This is the upper half of the motor pod at the end of a drone's arm, 6,000 a year. Heights are from the arm's axis, at the rotor's axis. The motor's stator, with a 24 mm bore and 15 mm high, sits at 28 mm. Two 8 x 19 x 6 bearings lie at 20 to 26 and 37.5 to 43.5 mm, the upper on a 1.5 mm spring. The spinning magnet ring, 69.4 mm across, starts at 26 mm and draws cooling air under its edge; its lid comes down to 46.5 mm over the tower's wall, and the lid's 11 mm hub to the upper bearing at 43.5 mm. A 30 mm carbon tube ends 46 mm from the rotor's axis and is gripped between this part and a lower half, which has M3 threads at x −75 and −50, y ±20, and x 32.5, y ±21.5 mm. At the two front screws, 0.6 mm shims lie between the halves. A 3.2 mm rivet at x −62.5 pins the tube from above. Three motor leads come down at x 22, and a lamp looks out at x 47. The rotor pulls up with 117 N and reacts with 3.4 N m.

Bearings, stator and arm must stay aligned, so one casting holds all three. At 6,000 a year a die that simply opens and shuts pays for itself, and A380 carries the motor's heat away.

A 24 mm tower rises from the roof to 45 mm, below the lid. The stator is bonded on it against a ledge at 28 mm. Peak torque loads that bond with only 3,400 / (12 × π × 24 × 15) = 0.25 MPa. Both bearing seats are milled to 19.01 mm, so the outer rings can slide. The wall left between them, from 26 to 36 mm, takes the thrust through the lower bearing.

The roof lies at 24 mm, which leaves a 2 mm air gap under the magnet ring. Most walls are 2 to 2.5 mm thick, but the barrel is 8 mm thick round the cable way, where the tube stops. Pores may form in it, but the rotor's pull bends it with only about 117 × 46 / 800 = 7 MPa. A half barrel with fins covers 36 mm of the tube, and its edge stops 0.3 mm short of the seam, so the four screws beside the tube squeeze it first; the front two clamp on their shims. A 9 x 16 mm window passes the leads.

The model, in build123d:

```python
"""Pod housing."""

import functools
import math
from build123d import *

TUBE_D = 30
POD_R, POD_WALL, POD_TOP = 35, 2, 24
POD_NOSE, POD_BACK, POD_SEAT, POD_RIVET, RIVET_SEAT = 47, -82, -46, -62.5, 18.5
POD_SCREWS = [(x, s * y) for x, y in ((-75, 20), (-50, 20), (32.5, 21.5)) for s in (-1, 1)]
POD_LUG, POD_SLIT = 6, 0.3
NECK_FINS, FIN_HALF = (-68.5, -64.5, -60.5, -56.5, -43.5, -39.5), 22
POD_WAY = 19
TOWER_D, TOWER_TOP = 24, 45
BEARING_D, BEARING_W, BEARING_Z = 19, 6, (20, 37.5)  # 698 bearings
BEARING_SEAT, PRELOAD_GAP = BEARING_D + 0.01, 1.5  # the outer rings slide in H7 seats; a wave spring under the upper one takes up the end play
STATOR_Z = 28
PHASE_X = 22
CUT = Mode.SUBTRACT


def slope(degrees):
    return math.tan(math.radians(degrees))


def outline(points, plane=Plane.XY, radius=0):
    """A polygon on a plane, with its corners rounded."""
    with BuildSketch(plane) as s:
        Polygon(*points, align=None)
        if radius:
            fillet(s.vertices(), radius)
    return s.sketch


def both_sides(half):
    return [*half, *[(-x, y) for x, y in reversed(half)]]


def turned(points, plane=Plane.XY, mode=Mode.ADD):
    """Revolves a half section of (radius, height) about the plane's normal."""
    section = outline(points, Plane(plane.origin, x_dir=plane.x_dir, z_dir=-plane.y_dir))
    revolve(section, Axis(plane.origin, plane.z_dir), mode=mode)


def pins(spots, d, start, end, plane=Plane.XY, draft=0):
    """Round bodies at spots of a plane: d across at start, narrowing by the draft toward end."""
    way, length = math.copysign(1, end - start), abs(end - start)
    bases = [Plane(plane.from_local_coords((x, y, start)), x_dir=plane.x_dir, z_dir=plane.z_dir * way) for x, y in spots]
    return [Solid.make_cone(d / 2, d / 2 - length * slope(draft), length, b) if draft else Solid.make_cylinder(d / 2, length, b) for b in bases]


def rounds(spots, d, start, end, plane=Plane.XY, draft=0, mode=Mode.ADD):
    """Round bosses or holes."""
    add(pins(spots, d, start, end, plane, draft), mode=mode)


def inset(points, by):
    """An anticlockwise polygon with every side moved inward."""
    moved = []
    for a, b, c in zip(points[-1:] + points, points, points[1:] + points[:1]):
        u, v = (Vector(b) - Vector(a)).normalized(), (Vector(c) - Vector(b)).normalized()
        step = Vector(-u.Y - v.Y, u.X + v.X) * (by / (1 + u.dot(v)))
        moved.append((b[0] + step.X, b[1] + step.Y))
    return moved


def faceted(points, levels, plane=Plane.XY):
    """A solid of flat facets: the polygon at each (height, inset)."""
    rings = [[plane.from_local_coords((x, y, z)) for x, y in inset(points, by)] for z, by in levels]
    faces = [Face(Wire.make_polygon(r)) for r in (rings[0], rings[-1])]
    faces += [Face(Wire.make_polygon([a[k - 1], a[k], b[k], b[k - 1]])) for a, b in zip(rings, rings[1:]) for k in range(len(a))]
    return Solid(Shell(faces)).fix()


def oblong(x0, x1, y0, y1):
    return [(x0, y0), (x1, y0), (x1, y1), (x0, y1)]


CENTRE = [(0, 0)]
NOSE_PLAN = [(20, -20), (POD_NOSE, -16), (POD_NOSE, 16), (20, 20)]
LAMP_HALF, LAMP_Z = 12, (-6, 7)
SHOULDER = (BEARING_Z[0] + BEARING_W, BEARING_Z[1] - PRELOAD_GAP)  # between the bearings: it takes thrust and weight
PHASE_WINDOW = oblong(PHASE_X - 4.5, PHASE_X + 4.5, -8, 8)


def pod_openings():
    """The tube's seat, the cable way behind it and the lamp's window, shared by housing and cover."""
    turned([(0, POD_BACK), (15.6, POD_BACK), (TUBE_D / 2, POD_BACK + 0.6), (TUBE_D / 2, POD_SEAT), (POD_WAY / 2, POD_SEAT + 0.4), (POD_WAY / 2, -28), (0, -27)], Plane.YZ, CUT)
    extrude(outline(both_sides([(LAMP_HALF, LAMP_Z[0]), (LAMP_HALF + 0.4, 0), (LAMP_HALF, LAMP_Z[1])]), Plane.YZ.offset(POD_NOSE - 5)), 6, mode=CUT)


def pod_neck(fin_top):
    """The clamp's barrel, with fins that stand from the seam to a height."""
    turned([(0, POD_BACK), (15, POD_BACK), (17.5, POD_BACK + 0.3), (17.5, -28), (0, -28)], Plane.YZ)
    side = math.copysign(1, fin_top)
    profile = outline(both_sides([(FIN_HALF, -10 * side), (FIN_HALF - 1, fin_top)]), Plane.YZ, 0.4 * abs(fin_top))
    fin = (faceted(oblong(-1.1, 1.1, -30, 30), [(0, 0), (fin_top + side, 0.35)]) & Solid.extrude(profile.face().moved(Pos(-2, 0, 0)), (4, 0, 0))).solid()
    add([fin.moved(Pos(x, 0, 0)) for x in NECK_FINS])


@functools.cache
def pod_casting():
    """The pod's upper half as cast: it carries the stator's tower and half of the tube clamp."""
    under = POD_TOP - POD_WALL - 0.5
    with BuildPart() as p:
        rounds(CENTRE, 2 * POD_R, 0, POD_TOP, draft=1.5)
        fillet(p.edges().sort_by(Axis.Z)[-1], 1.5)
        pod_neck(12)
        rounds([(POD_RIVET, 0)], 7.4, 16, RIVET_SEAT, draft=3)
        add(faceted(NOSE_PLAN, [(0, 0), (11, 0.3), (15, 5)]))
        rounds(POD_SCREWS, 8.4, 0, POD_LUG, draft=2)
        split(bisect_by=Plane.XY.offset(POD_SLIT))
        turned([(0, 0), (POD_R - POD_WALL, 0), (POD_R - POD_WALL - 0.8, under - 1), (POD_R - POD_WALL - 1.8, under), (13, under), (12, BEARING_Z[0]), (0, BEARING_Z[0])], mode=CUT)
        add(faceted(NOSE_PLAN, [(0, POD_WALL), (10, POD_WALL + 0.5), (13, 6)]), mode=CUT)
        pod_openings()
        turned([(0, POD_TOP), (14, POD_TOP), (13.8, STATOR_Z + 0.3), (12.7, STATOR_Z + 0.3), (12.3, TOWER_TOP), (0, TOWER_TOP)])
        low, high = SHOULDER[0] - 0.4, SHOULDER[1] + 0.4
        turned([(0, 15), (9.2, 15), (9.2, BEARING_Z[0]), (9, low), (8.2, low), (7.8, high), (9, high), (9.25, TOWER_TOP), (0, TOWER_TOP)], mode=CUT)
        add(faceted(PHASE_WINDOW, [(under - 1, 0), (POD_TOP, 0.3)]), mode=CUT)
    return p.part


with BuildPart() as p:
    add(pod_casting())
    turned([(TOWER_D / 2, STATOR_Z), (15, STATOR_Z), (15, TOWER_TOP), (TOWER_D / 2 - 0.4, TOWER_TOP), (TOWER_D / 2, TOWER_TOP - 0.4)], mode=CUT)
    for mouth, floor in zip((BEARING_Z[0], TOWER_TOP), SHOULDER):
        turned([(0, mouth), (BEARING_D / 2 + 0.4, mouth), (BEARING_SEAT / 2, mouth + math.copysign(0.4, floor - mouth)), (BEARING_SEAT / 2, floor), (0, floor)], mode=CUT)
    rounds(POD_SCREWS, 3.4, 0, POD_LUG, mode=CUT)
    rounds([(POD_RIVET, 0)], 3.2, 0, RIVET_SEAT, mode=CUT)

result = p.part
```
